Golfers keep an A6 scorecard (148 by 105 mm) on a metal plate on the trolley's handle. We need something over it that keeps the card flat and dry but lets it be read, and that a player can lift with one finger to write.

The plate is 175 mm long and 124 mm wide. Take x from its front end and y from its middle. A bar across the front end, from x = 0 to 14, clamps the part to the plate with two M4 screws at x = 7, y = ±9. Nothing else holds it. It sees rain, sun and thousands of lifts. 1,500 a year.

The simplest hinge is the sheet itself: clamped at one end, it bends up and springs back flat. That asks for a clear, tough plastic, and polycarbonate takes repeated bending without cracking as acrylic would. In the sun plain polycarbonate yellows and turns brittle, so the sheet must be a UV-stabilised grade.

At 0.5 mm thick, bending it to a 50 mm radius strains the surface by 0.25 / 50 = 0.5%, which it bears easily, yet the sheet is stiff enough to lie on the card.

It is as long as the plate, 175 mm, so 161 mm stay free beyond the bar for the 148 mm card. The width is 120 mm, 2 mm inside the plate on each side, so its edges don't catch on sleeves. Corners have a 3 mm radius. Two 4.5 mm holes clear the screws. A flat outline like this is cut with a steel-rule die, a cheap tool that 1,500 a year soon pay for; a laser would char and brown the edges of polycarbonate.

CAD program (build123d, mm):

```python
"""Scorecard cover."""

from build123d import *

CLEAR_M4 = 4.5
JAW_AT = 244
CARD_SCREW = (16, 9)
CARD_FROM = 253
CARD_L = 175
CARD_W = 124
COVER_T = 0.5
CARD_PLACES = [(i * CARD_SCREW[0], j * CARD_SCREW[1]) for i in (-1, 1) for j in (-1, 1)]
CLIP_PLACES = [(JAW_AT + x - CARD_FROM, y) for x, y in CARD_PLACES[2:]]
length = CARD_L
t = COVER_T

with BuildPart() as part:
    with BuildSketch():
        RectangleRounded(length, CARD_W - 4, 3, align=(Align.MIN, Align.CENTER))
        with Locations(*CLIP_PLACES):
            Circle(CLEAR_M4 / 2, mode=Mode.SUBTRACT)
    extrude(amount=t)

result = part.part
```
